A hollow-shaft angle encoder sits on the output shaft of a robot joint, and something must keep its body from turning while letting it follow the shaft's small wobble. The encoder's body is 38 mm across, with three M2 threads in its flat top at 16.5 mm radius. Three pillars with M3 threads end in the same plane, at 43.5 mm radius, each midway between two of the encoder's threads. Just above that plane a rotating collar of 22.5 mm diameter comes up through the middle. The housing's wall is at 48 mm radius. Only the encoder's slight drag has to be held, but any twist shows up as an error in the arm's position. 120 pieces a year, indoors, under a sealed cap.

What I want is a part that is stiff in its own plane and soft across it, which a thin spring sheet gives. It is cut flat by laser from 0.61 mm stainless spring strip, with no bends.

A 39 mm disc lies on the encoder, and three arms 7 mm wide run out to the pillars. A 3 mm slot along the middle of each arm leaves two strips, each 2 mm wide. One strip is (2 / 0.61)² = 11 times stiffer sideways than up and down, and the pair, held together at both ends, resists turning better still. So the encoder can tilt with the shaft but hardly turn.

The centre hole is 23 mm, 0.25 mm clear of the collar all round. Holes of 2.4 mm take the M2 screws and 3.4 mm the M3. The arms' round ends reach 47 mm radius, inside the wall.

The model, in FreeCAD:

```python
"""Medium flexible plate."""

from math import cos, radians, sin

import FreeCAD as App
import Part
from FreeCAD import Vector

CLEAR = {2: 2.4, 2.5: 2.9, 3: 3.4, 4: 4.5, 5: 5.5, 6: 6.6, 8: 9}
BEARINGS = {6801: (12, 21, 5), 6803: (17, 26, 5), 6805: (25, 37, 7), 6807: (35, 47, 7)}


class JointSize:
    """One size of joint. z runs from the output face toward the cap, and the side port looks along +x."""

    def __init__(self, r, front_bearing, encoder_r):
        self.r = r
        self.front_bearing = front_bearing
        self.encoder_r = encoder_r
        self.pillar_at = self.r - 8.5


TETHER = 0.61
PILLAR_ANGLES = (37, 157, 277)
ENCODER_ANGLES = (97, 217, 337)
MEDIUM = JointSize(r=52, front_bearing=6803, encoder_r=19)


def polar(radius, angle, z=0):
    return Vector(radius * cos(radians(angle)), radius * sin(radians(angle)), z)


def around(radius, angles, z=0):
    return [polar(radius, angle, z) for angle in angles]


def radial_slot(start, end, width, angle):
    """A round-ended slot along a radius, with its end centres at start and end."""
    r = width / 2
    a, b = Vector(start, -r, 0), Vector(end, -r, 0)
    c, d = Vector(end, r, 0), Vector(start, r, 0)
    wire = Part.Wire([
        Part.LineSegment(a, b).toShape(),
        Part.Arc(b, Vector(end + r, 0, 0), c).toShape(),
        Part.LineSegment(c, d).toShape(),
        Part.Arc(d, Vector(start - r, 0, 0), a).toShape(),
    ])
    slot = Part.Face(wire).extrude(Vector(0, 0, TETHER))
    return slot.rotated(Vector(0, 0, 0), Vector(0, 0, 1), angle)


def flexible_plate(j):
    """Keeps the absolute encoder from turning, and lets it follow the shaft."""
    # The disc's seam lies under the first arm
    disc = Part.makeCylinder(j.encoder_r + 0.5, TETHER)
    disc = disc.rotated(Vector(0, 0, 0), Vector(0, 0, 1), PILLAR_ANGLES[0])
    arms = [radial_slot(0, j.pillar_at, 7, angle) for angle in PILLAR_ANGLES]
    plate = disc.multiFuse(arms).removeSplitter()

    cuts = [radial_slot(j.encoder_r - 0.5, j.pillar_at - 5.5, 3, angle) for angle in PILLAR_ANGLES]
    cuts.append(Part.makeCylinder(BEARINGS[j.front_bearing][0] / 2 + 3, TETHER))
    cuts += [Part.makeCylinder(CLEAR[3] / 2, TETHER, p) for p in around(j.pillar_at, PILLAR_ANGLES)]
    cuts += [Part.makeCylinder(CLEAR[2] / 2, TETHER, p) for p in around(j.encoder_r - 2.5, ENCODER_ANGLES)]
    return plate.cut(cuts).removeSplitter()


result = flexible_plate(MEDIUM)
Part.show(result)
```
